How a spray ring is held inside a fan drum: three short posts stand on the ring's tube, and screws come through the drum from outside.

- Ring: stainless tube 12.7 x 1.2 mm, with a 7 mm hole through its outer wall at each post. Water at up to 10 bar is behind that hole, and the post must close it.
- From the tube's crown to the drum's inner wall is 17.6 mm. The drum is rolled sheet, 2.3 mm thick, and not quite round, so a 1.6 mm washer must fit between post and drum.
- Screw: M6 x 12, head outside.
- The ring weighs about a kilogram with its nozzles and shakes with the fan.
- Constantly wet; 180 posts a year.

Washer and play take 1.7 mm of the gap, so the post stands 15.95 mm high from the tube's crown. The ring then slips into the drum, and other washers can be picked where the sheet is out of round.

The M6 screw loses 2.3 mm in the sheet and 1.7 mm in the gap, which leaves 8 mm in the post. The thread is 10 mm deep. It must be blind, as water stands below: under the drill's point 2.45 mm of the body stay solid.

A weld all round must seal the post over the tube's hole. Under a flat shoulder it couldn't be relied on to do so, as the tube is round: at the shoulder's rim, 5.5 mm to each side, the tube would lie 3.3 mm lower, nearly three times its wall. So the foot is hollow and fits the tube: the 12 mm body is turned 22.3 mm long, and a 12.7 mm cutter is run across its lower end with its axis in the end face. That leaves no spigot to find the hole, so a jig holds the post over it by its own thread while it is welded. At 12 mm the post is a little narrower than the tube, so the weld has metal on both sides. It is turned from 304, the same as the tube, and passivated with the ring.

The part in CadQuery (millimetres):

```python
"""Mist post."""

import cadquery as cq

EDGE = 0.5
PITCH = {3: 0.5, 5: 0.8, 6: 1, 8: 1.25, 10: 1.5, 12: 1.75}
CORE = {3: 2.5, 5: 4.2, 6: 5, 8: 6.8, 10: 8.5, 12: 10.2}
STAY_OUT = 298.3  # radius of the post's top, with which the ring goes freely into the rolled drum; washers that are picked to suit fill the gap
MIST_R = 276
MIST_TUBE = (12.7, 1.2)  # the ring's tube: across, and its wall
MIST_SHOULDER = 6.45  # from the tube's axis to z = 0


def tapped(d, depth):
    """A blind metric thread below z = 0, with its core hole and the drill's point."""
    r, deep = CORE[d] / 2, depth + 2 * PITCH[d]
    return (
        cq.Workplane("XZ")
        .polyline([(0, 0), (d / 2, 0), (d / 2, -depth), (r, -depth), (r, -deep), (0, -deep - 0.6 * r)])
        .close()
        .revolve(360, (0, 0), (0, 1))
    )


POST_LENGTH = STAY_OUT - MIST_R - MIST_SHOULDER


def make_mist_post():
    """Its foot is milled hollow to fit the ring's tube, which runs along y."""
    tube = cq.Workplane("XZ", origin=(0, 0, -MIST_SHOULDER)).circle(MIST_TUBE[0] / 2).extrude(10, both=True)
    return (
        cq.Workplane("XY", origin=(0, 0, -MIST_SHOULDER))
        .circle(12 / 2)
        .extrude(MIST_SHOULDER + POST_LENGTH)
        .faces(">Z")
        .edges()
        .chamfer(EDGE)
        .cut(tube)
        .cut(tapped(6, 10).translate((0, 0, POST_LENGTH)))
    )


result = make_mist_post()
```
